A child of up to 27 kg stands on this board, which lies between the two upright sides of a kitchen tower, 440 mm apart, and is moved by an adult to another height as the child grows. Measured from the board's middle, each side has a level groove 6 mm deep, 18.8 mm high and 320.8 mm long with 5 mm corner radii, and in its floor two 5.5 mm holes, 6 mm deep, at 110 mm either way and 9 mm above the lower wall. The board must not knock or slide in use, must lift out when one side is drawn back by 20 mm, and takes 820 N with no more than 4 mm of sag; 3,000 are needed a year, for kitchens where drinks get spilt.

The groove height calls for an 18 mm board, and plywood in that thickness is stiff enough: 820 N at mid-span gives 5.2 MPa and, with E = 8,000 MPa, about 1.2 mm of sag. A load on one long edge still has to be tested.

The board is 320 mm wide and 451 mm long. That is 1 mm less than the distance between the groove floors, so it never props the sides apart.

Each end has two 4.8 mm bores, 16 mm deep, for 5 × 20 mm steel pins. These sit tight and stand 4 mm proud, which takes up the play in the grooves. Over its pins the board measures 459 mm, so it passes through the 460 mm gap when one side is drawn back.

It is routed, bored in a jig and painted against spills. Both long edges are rounded by 8 mm, which is kind to feet and clears the grooves' 5 mm corners.

The part in FreeCAD (millimetres):

```python
"""Platform."""

import FreeCAD as App
import Part
from FreeCAD import Vector

BOARD = 18  # birch plywood
SPAN = 440  # between the sides
HOUSING = 6  # depth of the grooves in the sides
NOSE_R = 8
PLATFORM_W = 320  # its counter edge is rounded like its nose
PLATFORM_L = SPAN + 2 * HOUSING - 1
PIN_IN = 16
PIN_PITCH = 220
PIN_SEAT_D = 4.8  # tight in the board
BOTH = (-1, 1)
PLATFORM_PINS = [(s * PIN_PITCH / 2, 0) for s in BOTH]


def board(width, length, edge_r):
    """A cross board about its middle: y along it, z through it, its long edges rounded."""
    box = Part.makeBox(width, length, BOARD, Vector(-width / 2, -length / 2, -BOARD / 2))
    long_edges = [e for e in box.Edges if abs(e.tangentAt(e.FirstParameter).y) > 0.99]
    return box.makeFillet(edge_r, long_edges)


pin_seats = [
    Part.makeCylinder(PIN_SEAT_D / 2, PIN_IN, Vector(x, s * PLATFORM_L / 2, z), Vector(0, -s, 0))
    for s in BOTH
    for x, z in PLATFORM_PINS
]
platform = board(PLATFORM_W, PLATFORM_L, NOSE_R).cut(pin_seats)

result = platform
Part.show(result)
```
